A small brushless motor drives a shaker's crank through a flat belt. Design the pulley on the motor; 2,000 a year.

1. Motor: 6 W, 3,000 rpm at most. Its 5 mm shaft points down and has a flat 0.5 mm deep along the last 14 mm.
2. The plate that carries the motor has its underside 16 mm above the shaft's tip. Four screw heads on a 25 mm circle, each 5.6 mm across, stand 2.4 mm below it.
3. Belt: elastic, 6 mm wide, 0.6 mm thick, its centre 4 mm above the shaft's tip. It is put on from below.
4. The driven pulley is 55 mm in diameter and must reach 1,200 rpm with some reserve.
5. The belt must track without side guides, and the pulley must come off for service.

Counting to the belt's mid-thickness, 1,200 rpm at full motor speed needs 0.4 x 55.6 - 0.6 = 21.6 mm. I take 24 mm, which gives 1,327 rpm, a tenth in reserve.

The rim is 8 mm wide for the 6 mm belt and crowned by 0.3 mm on the radius, so the belt centres itself. Flanges would be in the way when it is rolled on. The rim sits at the shaft's tip and the hub points to the motor.

The hub is 16 mm across and 6.5 mm long. It passes inside the ring of screw heads and ends 1.5 mm short of the motor's plate. Its 5.5 mm wall holds 4.5 mm of an M4 x 5 set screw, which bears on the shaft's flat.

It is turned from 6061 aluminium, with bore and crown cut in one chucking so that they run true. Torque is only 6 / 314 = 0.019 N m.

CAD program (OpenSCAD, mm):

```openscad
// Motor pulley.

$fn = 96;

MOTOR_SHAFT = 5;
RIM_W = 8;
HUB_H = 6.5;
CROWN = 0.3;
SET_Z = 10.5;
SMALL_D = 24;
SMALL_HUB = 16;
d = SMALL_D;
hub = SMALL_HUB;
bore = MOTOR_SHAFT;

// Crown arc: radius from its chord (RIM_W) and rise (CROWN)
crown_r = (pow(RIM_W / 2, 2) + pow(CROWN, 2)) / (2 * CROWN);
crown_a = asin(RIM_W / 2 / crown_r);
crown_steps = 16;

module wheel_profile() {
    polygon(concat(
        [for (i = [0 : crown_steps])
            let (a = crown_a * (2 * i / crown_steps - 1))
            [d / 2 - crown_r + crown_r * cos(a), RIM_W / 2 + crown_r * sin(a)]],
        [
            [hub / 2, RIM_W],
            [hub / 2, RIM_W + HUB_H],
            [bore / 2, RIM_W + HUB_H],
            [bore / 2, 0]
        ]
    ));
}

module wheel() {
    difference() {
        rotate_extrude() wheel_profile();

        // Set screw hole, through one side of the hub
        translate([0, 0, SET_Z])
            rotate([90, 0, 0])
                cylinder(r = 2, h = hub);
    }
}

wheel();
```
